In a battery-powered walking aid, the main circuit board stands over a bare aluminium deck. Something must keep the two apart electrically if the board flexes or a loose strand of wire falls between them.

- Board: 120 x 100 mm, its underside 8 mm above the deck. Soldered pins reach about 3.5 mm below it.
- Deck: 124 mm wide and flat for 130 mm, with a round opening of 80 mm in its middle.
- Four round standoffs, 4.2 mm across, rise from the deck at ±55 and ±45 mm from the centre.
- Up to 29.4 V; the pins must keep clear air below them.
- Jolts at each step, and warmth from board and batteries.
- 60 a year.

At 29.4 V almost any plastic film insulates. What matters is that a pin can't pierce it and that it doesn't sag into the 80 mm opening. Polycarbonate film of 0.5 mm is tough and stiff enough for both, and it leaves 8 − 0.5 − 3.5 = 4 mm of air under the pins.

The sheet measures 124 x 108. It covers the deck's full width and reaches past the board by 2 mm at two edges and 4 mm at the others, so a strand hanging over an edge still meets plastic.

Four 5 mm holes drop over the standoffs with 0.4 mm of play all round and locate the sheet while it is glued down. The corners have a 3 mm radius. It is cut flat in one pass and needs no forming.

The model, in FreeCAD:

```python
"""Board insulator."""

import FreeCAD as App
import Part
from FreeCAD import Vector

STANDOFF = (4.2, 5)
CRADLE_W = 124
MAIN_BOARD = (120, 100)
MAIN_HOLES = (110, 90)
INSULATOR_T = 0.5


def corners_of(x, y):
    return [(i * x / 2, j * y / 2) for i in (-1, 1) for j in (-1, 1)]


def holes(points, d, low, high):
    return [Part.makeCylinder(d / 2, high - low, Vector(x, y, low)) for x, y in points]


def bar(start, end, wide, corner, thick):
    """A flat bar along x with rounded corners."""
    box = Part.makeBox(end - start, wide, thick, Vector(start, -wide / 2, 0))
    upright = [e for e in box.Edges if e.BoundBox.ZLength > thick / 2]
    return box.makeFillet(corner, upright)


sheet = bar(-CRADLE_W / 2, CRADLE_W / 2, MAIN_BOARD[1] + 8, 3, INSULATOR_T)
sheet = sheet.cut(holes(corners_of(*MAIN_HOLES), STANDOFF[0] + 0.8, 0, INSULATOR_T))

result = sheet
Part.show(result)
```
